Three geared motors on a robot, two for steering and one for the turning column, each drive a large gear. One part should fit all three shafts. Heights are measured from the shaft's end toward the motor.

1. Shaft: 12 mm, with a key 4 mm wide that stands 1.5 mm proud from 2 to 22 mm.
2. Steering gear: module 2, 90 teeth, 120 mm between centres, its teeth from −2 to 14 mm.
3. Column gear: module 2, 140 teeth, 170 mm between centres, its teeth from −6 to 9 mm.
4. The nearest plate on the motor's side is at 30 mm. Round the steering shafts, the heads of four M4 screws reach down from it to 26 mm; they start 13.5 mm from the axis. A beam stands 40 mm from the steering shafts' axes.
5. Peak torque is 28 N m, in both directions. The part mustn't creep along the shaft.
6. Damp air, open gears; 150 a year.

Both centre distances give the same answer: 30 teeth of module 2, with a pitch diameter of 60 mm. The tips reach 32 mm from the axis, 8 mm short of the beam.

The teeth run from −3 to 14 mm, 17 mm wide. They cover the steering gear fully and the column gear over 12 mm. That second mesh is the weaker: 28 N m at 30 mm is 930 N, or about 108 MPa at the tooth's root, which C45 takes without hardening.

Behind the teeth is a 28 mm hub, which ends at 25 mm and leaves 5 mm to the plate, but only 1 mm to the screw heads above its rim. It holds an M4 set screw opposite the keyway, which stops the creep while the key takes the torque. The keyway is 1.8 mm deep, so the key has 0.3 mm free above it.

The blank is turned and reamed, the keyway broached, the teeth hobbed. Zinc plating protects it, except on the teeth's flanks, where it soon wears off; these must be kept greased.

CAD program (build123d, mm):

```python
"""Pinion. z runs toward the motor from the teeth's free end, which lies 3 mm beyond the shaft's end: z = 0 is the brief's -3 mm."""

import functools
import math
from build123d import *

def polar(radius, angle, centre=(0, 0)):
    return (centre[0] + radius * math.cos(math.radians(angle)), centre[1] + radius * math.sin(math.radians(angle)))


MODULE = 2
PINION_TEETH = 30
PINION_BORE, PINION_W, PINION_HUB, PINION_L, PINION_KEY, PINION_KEYWAY = 12, 17, 28, 28, 4, 1.8
once = functools.cache


def outline(corners, inset=0):
    """A closed outline through corners (x, y) or (x, y, radius), moved in by inset."""
    turn = lambda a, b, c: (Vector(*b[:2]) - Vector(*a[:2])).get_signed_angle(Vector(*c[:2]) - Vector(*b[:2]), Vector(0, 0, 1))
    turns = [turn(corners[k - 1], c, corners[(k + 1) % len(corners)]) for k, c in enumerate(corners)]
    if sum(turns) < 0:
        return outline(corners[::-1], inset)
    points = [Vector(*p) for p in moved_in(corners, [inset] * len(corners))] if inset else [Vector(*c[:2]) for c in corners]
    rounds = []
    for k, (corner, point, angle) in enumerate(zip(corners, points, turns)):
        radius = max(corner[2] - inset * math.copysign(1, angle), 0) if len(corner) > 2 and corner[2] else 0
        reach = radius * math.tan(math.radians(abs(angle) / 2))
        back, on = (points[k - 1] - point).normalized(), (points[(k + 1) % len(points)] - point).normalized()
        rounds.append((point + back * reach, point + on * reach, -math.copysign(radius, angle)))
    with BuildSketch() as sketch:
        with BuildLine():
            for (start, end, radius), following in zip(rounds, rounds[1:] + rounds[:1]):
                if radius:
                    RadiusArc(start, end, radius)
                Line(end, following[0])
        make_face()
    return sketch.sketch


def block(x, y, z):
    return Solid.make_box(x[1] - x[0], y[1] - y[0], z[1] - z[0], Plane((x[0], y[0], z[0])))


def moved_in(corners, insets):
    """The corners of a counter-clockwise outline, after each side has moved in by its own inset."""
    sides = []
    for a, b, inset in zip(corners, corners[1:] + corners[:1], insets):
        normal = Vector(a[1] - b[1], b[0] - a[0]).normalized()
        sides.append((normal, normal.dot(Vector(*a[:2])) + inset))
    return [((c * n.Y - d * m.Y) / m.cross(n).Z, (d * m.X - c * n.X) / m.cross(n).Z) for (m, c), (n, d) in zip(sides[-1:] + sides, sides)]


def turned(profile):
    """A solid of revolution about z, from corners (diameter, z) or (diameter, z, fillet)."""
    corners = [(d / 2, *rest) for d, *rest in profile]
    with BuildPart() as body:
        with BuildSketch(Plane.XZ):
            if any(len(corner) > 2 for corner in corners):
                add(outline(corners))
            else:
                Polygon(*corners, align=None)
        revolve(axis=Axis.Z)
    return body.part


def facing(point, way):
    return Plane(point, z_dir=way).location


def gear_outline(module, teeth):
    """Involute teeth of 20 degrees with a backlash of 0.06 modules; one tooth points along +x."""
    pitch, base = module * teeth / 2, module * teeth / 2 * math.cos(math.radians(20))
    root, tip = pitch - 1.25 * module, pitch + module
    involute = lambda r: math.tan(math.acos(min(base / r, 1))) - math.acos(min(base / r, 1))
    half = lambda r: math.degrees((math.pi / 2 - 0.06) / teeth + involute(pitch) - involute(r))
    low = root + 0.3 * module
    radii, foot = (low, pitch, tip), half(low) + math.degrees(0.25 * module / root)
    edges = []
    for k in range(teeth):
        a = 360 * k / teeth
        rising, falling = [polar(r, a - half(r)) for r in radii], [polar(r, a + half(r)) for r in radii[::-1]]
        edges += [Edge.make_line(polar(root, a - foot), rising[0]), Edge.make_three_point_arc(*rising), Edge.make_line(rising[2], falling[0]), Edge.make_three_point_arc(*falling)]
        edges += [Edge.make_line(falling[2], polar(root, a + foot)), Edge.make_line(polar(root, a + foot), polar(root, a + 360 / teeth - foot))]
    return Face(Wire(edges))


def tooth_gaps(module, teeth, z0, z1):
    return Solid.extrude(Face(Wire.make_circle(module * (teeth / 2 + 3)), [gear_outline(module, teeth).outer_wire()]).moved(Pos(0, 0, z0)), (0, 0, z1 - z0))


def keyway(bore, width, depth, z0, z1):
    return block((0, bore / 2 + depth), (-width / 2, width / 2), (z0, z1))


def toothed(blank, module, teeth, z0, z1):
    with BuildPart() as gear:
        add(blank)
        add(tooth_gaps(module, teeth, z0, z1), mode=Mode.SUBTRACT)
    return gear.part


def pinion_profile(module, teeth, bore, width, hub, length):
    tip, e = module * (teeth + 2), 0.3
    return [(bore + 2 * e, 0), (tip, 0), (tip, width), (hub, width), (hub, length - e), (hub - 2 * e, length), (bore + 2 * e, length), (bore, length - e), (bore, e)]


def pinion_blank(sizes, screw, turn=0):
    """Its set screw lies so many degrees on from -x."""
    _, _, bore, width, hub, length = sizes
    with BuildPart() as blank:
        add(turned(pinion_profile(*sizes)))
        with Locations(Rot(0, 0, turn) * facing((-hub / 2, 0, (width + length) / 2), (-1, 0, 0))):
            Hole(screw / 2, hub / 2)
    return blank.part


PINION = (MODULE, PINION_TEETH, PINION_BORE, PINION_W, PINION_HUB, PINION_L)


@once
def make_pinion():
    with BuildPart() as pinion:
        add(toothed(pinion_blank(PINION, 4), MODULE, PINION_TEETH, 0, PINION_W))
        add(keyway(PINION_BORE, PINION_KEY, PINION_KEYWAY, 0, PINION_L), mode=Mode.SUBTRACT)
    return pinion.part


result = make_pinion()
```
